- Sets the preload of two taper roller bearings, 25 x 52 x 16.25, on a gearbox's upright shaft.
- Sits on the 25 mm shaft between a turned spacer and the upper bearing's cone. A lock nut clamps the whole row.
- The cone's small face may be touched only up to 31 mm diameter. Beyond that runs the cage.
- The fitter builds up 0.7 to 1.7 mm, in steps of 0.05 mm, until the shaft's starting torque is right. The nominal is 1 mm.
- It must slide on by hand and come off again for another try.
- Runs in gear oil, turning with the shaft.
- 400 sets a year, in mixed thicknesses.

The cage leaves a ring only 3 mm wide to work with. A standard shim ring for a 25 mm shaft is 35 mm across and would rub on the cage, so this one is our own.

It is cut by laser from steel shim sheet. One outline serves every thickness, so a new step in the pack needs only another sheet and no tool.

The outside is 31 mm, the full width that the cone allows. The bore is 25.3 mm, loose enough to slide on by hand. The land between them is 2.85 mm wide. The spacer's chamfers leave it a face from 26.2 to 30 mm, so about 168 mm² of the land carries the nut's clamping force. Both faces stay as rolled, because the sheet's even thickness is what keeps the cone square. The laser's burr is taken off all edges, or it would hold the pack apart and spoil the 0.05 mm steps.

CAD program (FreeCAD, mm):

```python
"""Pinion preload shim."""

import FreeCAD as App
import Part
from FreeCAD import Vector

BEVEL_BEARING = dict(bore=25, od=52, width=16.25, cone=15, cup=13, abutment=31, rollers=16, roller=6.3)  # 30205
PRELOAD_SHIM = 1  # a pack of 0.7 to 1.7 beside the spacer, picked in steps of 0.05 by the shaft's starting torque
PRELOAD_SHIM_PLAY = 0.3  # on its shaft; outside, shim and spacer end at the cone's abutment, clear of the cage
bearing = BEVEL_BEARING

shim = Part.makeCylinder(bearing["abutment"] / 2, PRELOAD_SHIM)
shim = shim.cut(Part.makeCylinder((bearing["bore"] + PRELOAD_SHIM_PLAY) / 2, PRELOAD_SHIM + 2, Vector(0, 0, -1)))

result = shim
Part.show(result)
```
